A cook presses the last of the food onto a grater drum with this piece, using up to 60 N. Measured from the drum's level axis, z up, the feed chute is centred at x 19 and ends at z 94. It is a rounded square, 57.9 mm wide inside at the top within a 1.8 mm wall, with sides bulging 4 mm and inner corners of 8.2 mm radius, and it narrows downward by 0.6° a side. A key rib on its front wall is 1.2 mm wide and 2.5 high at the top, and thickens downward. The drum's teeth sweep a radius of 36.7 mm at x 19, growing toward the front by 1.5°; the piece may never touch them, yet should leave no more than 3 mm of food above them. The cupboard allows height up to z 135. It is washed at 60 °C after use, and 200,000 a year are wanted.

Pressing needs a broad foot, a safe stop and something to hold, so I make an open cup in PP, moulded with a straight pull. PP slides well in a chute and takes hot water. The wall is 2 mm, and the body clears the chute by 0.4 mm a side.

A rim 12 mm high and 61.5 mm wide lands on the chute's top and is the handhold for lifting out.

The foot is hollowed to a radius of 38.6 mm and slopes by 1.5° with the teeth. Five ribs, 0.8 mm high and 11 mm apart, keep food from rolling. Their tips stop about 1 mm above the teeth, and the surface between them about 2 mm.

A groove takes the chute's rib. It matters: turned end for end, the sloping foot would stand about 1.5 mm lower at the front and meet the teeth.

The part in CadQuery (millimetres):

```python
"""Pusher."""

from math import radians, sqrt, tan
import cadquery as cq

DRAFT = 0.6
TAPER = tan(radians(DRAFT))
CONE = 1.5  # degrees, of the drum's teeth and the pusher's foot
SLOPE = tan(radians(CONE))
CHUTE_X, CHUTE_FOOT, CHUTE_TOP = 19, 15, 94
CHUTE_W, CHUTE_BULGE, CHUTE_CORNER, CHUTE_WALL = 61.5, 4, 10, 1.8
CHUTE_RIB_H, CHUTE_RIB_W = 2.5, 1.2  # lets the pusher in one way only
RIM_H, RIM_WALL, PUSHER_WALL = 12, 2.5, 2
FOOT_R, FOOT_RIBS, FOOT_RIB_H, FOOT_RIB_PITCH = 38.6, 5, 0.8, 11
FOOT_PLANE = cq.Plane((CHUTE_X, 0, 0), (0, 1, 0), (1, 0, SLOPE))


def chute_loft(*levels, flare):
    """The chute's rounded square with bulging sides, through levels of (z, inset). Its draft widens it upward (flare 1) or downward (-1)."""
    half = CHUTE_W / 2
    side_r = ((half - CHUTE_BULGE) ** 2 + CHUTE_BULGE**2) / (2 * CHUTE_BULGE)
    shift = side_r - half  # from the middle to the centre of a side's arc
    reach = side_r - CHUTE_CORNER  # from there to the centre of a corner's arc
    corner = (sqrt(2 * reach**2 - shift**2) - shift) / 2
    outlines = []
    for z, inset in levels:
        inset += flare * (CHUTE_TOP - z) * TAPER
        side = half - inset
        tip = corner + (CHUTE_CORNER - inset) / sqrt(2)
        # Where a side's arc meets a corner's
        a = (side_r - inset) * (corner + shift) / reach - shift
        b = (side_r - inset) * corner / reach
        outline = (
            cq.Workplane("XY", origin=(CHUTE_X, 0, z))
            .moveTo(a, -b)
            .threePointArc((side, 0), (a, b))
            .threePointArc((tip, tip), (b, a))
            .threePointArc((0, side), (-b, a))
            .threePointArc((-tip, tip), (-a, b))
            .threePointArc((-side, 0), (-a, -b))
            .threePointArc((-tip, -tip), (-b, -a))
            .threePointArc((0, -side), (b, -a))
            .threePointArc((tip, -tip), (a, -b))
            .close()
        )
        outlines.append(outline.val())
    return cq.Workplane(obj=cq.Solid.makeLoft(outlines, True))


def chute_rib(inset, grow):
    """A bar down the chute's front wall: the chute's rib or, grown, the pusher's groove. It thickens downward."""
    x = CHUTE_X + CHUTE_W / 2 - CHUTE_WALL - CHUTE_RIB_H - inset
    profile = cq.Sketch().rect(4 * CHUTE_RIB_H, CHUTE_RIB_W + 2 * grow).vertices().fillet(0.5 + grow)
    return (
        cq.Workplane("XY", origin=(x + 2 * CHUTE_RIB_H, 0, CHUTE_TOP))
        .placeSketch(profile)
        .extrude(CHUTE_FOOT - CHUTE_TOP, taper=-DRAFT)
    )


def under_foot(radius):
    """The round that the pusher's foot follows; it slopes like the drum."""
    return cq.Workplane(FOOT_PLANE).circle(radius).extrude(CHUTE_W, both=True)


def pusher_hollow(wall):
    """The room in the pusher, behind a wall of that thickness."""
    inset, top = CHUTE_WALL + 0.4 + wall, CHUTE_TOP + RIM_H
    return (
        chute_loft((CHUTE_FOOT, inset), (CHUTE_TOP + wall, inset), (top - 2, RIM_WALL), (top, RIM_WALL), flare=1)
        .cut(under_foot(FOOT_R + wall))
        .cut(chute_rib(0.4 + wall, 0.6 + wall).translate((0, 0, wall)))
    )


outside = CHUTE_WALL + 0.4
pusher = chute_loft((CHUTE_TOP, 0), (CHUTE_TOP + RIM_H, 0), flare=-1).faces(">Z").edges().fillet(1.5)
pusher = pusher.union(
    chute_loft((CHUTE_FOOT, outside), (CHUTE_TOP, outside), flare=1).cut(chute_rib(0.4, 0.6))
)

# Concave foot, with ribs that keep the food from rolling
ribs = [(k - (FOOT_RIBS - 1) / 2) * FOOT_RIB_PITCH for k in range(FOOT_RIBS)]
rib_tip = 2.5 / 2 - 4 / tan(radians(80))
foot = (
    cq.Sketch()
    .circle(FOOT_R)
    .push([(y, sqrt((FOOT_R - FOOT_RIB_H) ** 2 - y**2)) for y in ribs])
    .polygon([(-rib_tip, 0), (rib_tip, 0), (2.5 / 2, 4), (-2.5 / 2, 4), (-rib_tip, 0)], mode="s")
    .reset()
    .circle(FOOT_R - FOOT_RIB_H)
    .clean()
)
pusher = pusher.cut(cq.Workplane(FOOT_PLANE).placeSketch(foot).extrude(CHUTE_W, both=True))
pusher = pusher.cut(pusher_hollow(PUSHER_WALL))

result = pusher
```
